A brushed motor drives a 35-tooth acetal wheel, and we need the worm between them. All distances are from the motor's face.

The motor's shaft is 2.3 mm thick and ends at 16 mm, with a 0.3 mm chamfer. The wheel is module 0.7, right-handed, 6 mm wide along its axis and 25.9 mm over its tips. Its axis crosses at 16 mm, offset by 16.45 mm. A ball bearing, 3 x 7 x 3 mm, supports the far end between 23 and 26 mm. It must take 25 N of thrust in both directions, so that none reaches the motor. Beyond it there is free room up to 27.6 mm. Keep the first 6 mm clear for the motor's screws.

Speed is 7,000 rpm. With the power off, the wheel must not turn the worm back. The wheel grows when warm. The mesh runs in PTFE grease. Quantity is 100,000 a year.

To hold without power the thread has a single start. On a pitch diameter of 8.4 mm its lead angle is 4.8 degrees, which holds while friction in the mesh stays above 0.08. Dry acetal on brass is well above that, but grease can bring it near, so the hold must be tried on a greased drive before the lead angle is settled.

Brass C360 runs well on acetal and cuts cleanly. Bore, thread and bearing seat are turned in one chucking, because any runout between them would shake the mesh at 7,000 rpm.

The thread is 9 mm long, 9.5 mm over its tip and 6.35 mm at its root. That is 0.15 mm under size a side, so the mesh doesn't bind when the wheel is warm.

The bore of 2.28 mm presses on the shaft and ends in a step, which sets the worm's place without a gauge. It runs 9.35 mm deep, through the hub and into the thread, where 2 mm of wall remains at the root.

At the tip a shoulder and a clip groove hold the bearing from both sides. The whole worm is 20.8 mm long.

CAD program (CadQuery, mm):

```python
"""Worm. Single start, right-handed; z = 0 is the hub's end, 6.5 mm from the motor's face, and z runs away from the motor; the groove starts on +X at the hub's shoulder."""

import math
import cadquery as cq

MODULE = 0.7
WHEEL_TEETH = 35
WORM_D, WORM_L, WORM_HUB_D, WORM_HUB_L, WORM_GAP = 8.4, 9, 6.2, 5, 0.55    # the last: the groove's width at its root
WORM_UNDER = 0.15                                                          # the thread is cut under size a side, for backlash
WORM_TIP_R, WORM_ROOT_R = WORM_D / 2 + MODULE - WORM_UNDER, WORM_D / 2 - 1.25 * MODULE - WORM_UNDER
WORM_LEAD, WORM_BORE = math.pi * MODULE, 2.28                              # pressed on the 2.3 shaft
WORM_BEARING, WORM_NECK_D, WORM_NECK_L, WORM_TIP_L = (3, 7, 3, 4.3), 4.2, 2.5, 1.3      # 683, shielded
WORM_CLIP, GROOVE_PLAY = (1.9, 4.5, 0.5), 0.05                             # DIN 6799: groove, outside, thickness
MOTOR_X = 23
MOTOR_Y = 21
WHEEL_AT = (MOTOR_X + (WORM_D + MODULE * WHEEL_TEETH) / 2, 5)
WORM_Y = WHEEL_AT[1] + WORM_L / 2 + WORM_HUB_L                             # the end of the worm's hub
JOURNAL_AT = WORM_HUB_L + WORM_L + WORM_NECK_L                             # from there to its bearing
MOTOR_SHAFT_D = 2.3
MOTOR_SHAFT_L = 16
SHAFT_CHAMFER = 0.3                                        # on the ends of the motors' shafts


def tan(degrees):
    return math.tan(math.radians(degrees))


def turned(points):
    """A solid of revolution about Z, from its outline in radius and height."""
    return cq.Workplane("XZ").polyline(points).close().revolve(360, (0, 0, 0), (0, 1, 0))


def seat(floor, d, pilot, size=0.3):
    """A bore that fits, and so has no draft, with a chamfered mouth at z = 0 and a pilot hole 1 mm past its floor."""
    return turned([(0, 0), (d / 2 + size, 0), (d / 2, size), (d / 2, floor),
                   (pilot / 2, floor), (pilot / 2, floor + 1), (0, floor + 1)])


def clip_groove(clip, z):
    """DIN 6799: a little wider than the clip."""
    bore, outside, thickness = clip
    return cq.Workplane("XY", origin=(0, 0, z)).circle(outside / 2).circle(bore / 2).extrude(thickness + GROOVE_PLAY)


WORM_SEAT_L = MOTOR_SHAFT_L - (MOTOR_Y - WORM_Y) - SHAFT_CHAMFER / 2      # the motor's shaft stops with its chamfer on this step
WORM_PILOT = MOTOR_SHAFT_D - SHAFT_CHAMFER


def journal_contour():
    """Radius and height of the worm from its thread to its tip; the bearing's seat is drawn at 3.006, and turned to k5, 3.000 to 3.004."""
    journal, end = WORM_BEARING[0] / 2 + 0.003, JOURNAL_AT + WORM_BEARING[2] + WORM_TIP_L
    return [(WORM_NECK_D / 2, WORM_HUB_L + WORM_L), (WORM_NECK_D / 2, JOURNAL_AT), (journal, JOURNAL_AT), (journal, end - 0.3), (journal - 0.3, end)]


tip, root = WORM_TIP_R, WORM_ROOT_R
end, journal = WORM_HUB_L + WORM_L, journal_contour()
half_gap = lambda r: WORM_GAP / 2 + (r - root) * tan(20)
turn = (
    cq.Workplane("XZ")
    .polyline([(root, -half_gap(root)), (tip + 0.3, -half_gap(tip + 0.3)), (tip + 0.3, half_gap(tip + 0.3)), (root, half_gap(root))])
    .close()
    .sweep(cq.Wire.makeHelix(WORM_LEAD, WORM_LEAD, WORM_D / 2), isFrenet=True)
)
worm = turned([(0, 0), (WORM_HUB_D / 2, 0), (WORM_HUB_D / 2, WORM_HUB_L), (tip, WORM_HUB_L), (tip, end - 0.6), (tip - 0.6, end),
               *journal, (0, journal[-1][1])])
for k in range(-1, int(WORM_L / WORM_LEAD) + 2):
    worm = worm.cut(turn.translate((0, 0, WORM_HUB_L + k * WORM_LEAD)))
worm = worm.cut(clip_groove(WORM_CLIP, JOURNAL_AT + WORM_BEARING[2]))
worm = worm.cut(seat(WORM_SEAT_L, WORM_BORE, WORM_PILOT))

result = worm
```
